- Holds an electric motor and a gear pump in line, on the deck of a model excavator.
- Datum: the common axis, 30 mm above the deck, and the motor's front face.
- Motor: flat face without a pilot, four M4 threads 6 mm deep on a 30 mm circle, at 45 degrees to the deck. Its 6 mm shaft stands out 9.8 mm.
- Pump: pilot 19.9 mm across and 2 mm long; two M4 screws 14.5 mm either side of the axis, level with it, reaching 5 mm past its face. Its shaft stands out 11.8 mm.
- Coupling between them: 15 mm across, 20 mm long, each hub 7 mm; accepts 0.5 mm offset. One M3 set screw in the middle of each hub.
- Deck: two M4 screws from below, 14 mm either side of the axis and 14 mm from the motor's face, reaching 6 mm in.
- Torque 0.6 N m peak; oil and warmth.
- 200 a year.

The shafts set the length. Inserting each 6.8 mm into its hub leaves 6.4 mm between their ends, so the faces lie 9.8 + 6.4 + 11.8 = 28 mm apart.

One milled block of 6061 keeps both faces parallel in a way that two bent brackets wouldn't, and at this number it needs no tooling. It is 42 mm wide and stands flat on the deck.

A 20 mm bore runs right through. It centres the pump's pilot and leaves the coupling 2.5 mm all round. The motor has no pilot, so its screws place it: 4.5 mm holes allow 0.25 mm of offset, half of what the coupling takes. Their heads sink 20 mm into the block from the pump's side, leaving 8 mm under them, so an M4 x 12 enters the motor by 4 mm.

Two 5 mm holes from above, 6.5 and 19.5 mm from the motor's face, let a key reach the set screws. Tapped holes take the pump and deck screws.

CAD program (OpenSCAD, mm):

```openscad
// Pump mount. The motor's face is z = 0, the pump's z = MOUNT_L; the deck lies toward -Y.

$fn = 96;
eps = 0.01;

PITCH = [[1.6, 0.35], [2, 0.4], [3, 0.5], [4, 0.7], [5, 0.8], [6, 1.0]];  // ISO metric coarse threads
CLEAR = [[1.6, 1.8], [2, 2.4], [3, 3.4], [4, 4.5], [6, 6.6]];  // clearance holes
DECK_Z = 104;
PUMP_AT = [52, 72, 134];
MOUNT_L = 28;
MOUNT_W = 42;
MOTOR_PCD = 30;
PUMP_BOLTS = [[-14.5, 0], [14.5, 0]];
COUPLING_AT = 3;
COUPLING_L = 20;
COUPLING_HUB = 7;
COUPLING_SCREWS = [COUPLING_HUB / 2, COUPLING_L - COUPLING_HUB / 2];

drop = PUMP_AT[2] - DECK_Z;
corner_r = 3;

// A tapped hole from z = 0 downward that ends in the drill's point.
module drilling(d, depth, thread, thread_depth)
    rotate_extrude()
        polygon([
            [0, 1], [thread / 2, 1], [thread / 2, -thread_depth], [d / 2, -thread_depth],
            [d / 2, -depth], [0, -depth - 0.3 * d]
        ]);

// A blind tapped hole, drilled three pitches deeper than its thread.
module tapping(d, depth) {
    pitch = lookup(d, PITCH);
    drilling(d - pitch, depth + 3 * pitch, d, depth);
}

module outline()
    hull() {
        translate([-MOUNT_W / 2, -drop])
            square([MOUNT_W, drop]);
        for (side = [-1, 1])
            translate([side * (MOUNT_W / 2 - corner_r), MOUNT_W / 2 - corner_r])
                circle(r = corner_r);
    }

module mount()
    difference() {
        linear_extrude(MOUNT_L)
            outline();

        translate([0, 0, -eps])
            cylinder(r = 10, h = MOUNT_L + 2 * eps);

        for (a = [45 : 90 : 315])
            rotate([0, 0, a])
                translate([MOTOR_PCD / 2, 0, 0]) {
                    translate([0, 0, -eps])
                        cylinder(d = lookup(4, CLEAR), h = MOUNT_L + 2 * eps);
                    translate([0, 0, 8])
                        cylinder(r = 3.8, h = MOUNT_L - 8 + eps);
                }

        for (p = PUMP_BOLTS)
            translate([p[0], p[1], MOUNT_L])
                tapping(4, 7);

        // to reach the set screws
        for (z = COUPLING_SCREWS)
            translate([0, 0, COUPLING_AT + z])
                rotate([-90, 0, 0])
                    cylinder(r = 2.5, h = MOUNT_W / 2 + eps);

        // pump feet
        for (x = [-14, 14])
            translate([x, -drop, MOUNT_L / 2])
                rotate([90, 0, 0])
                    tapping(4, 8);
    }

mount();
```
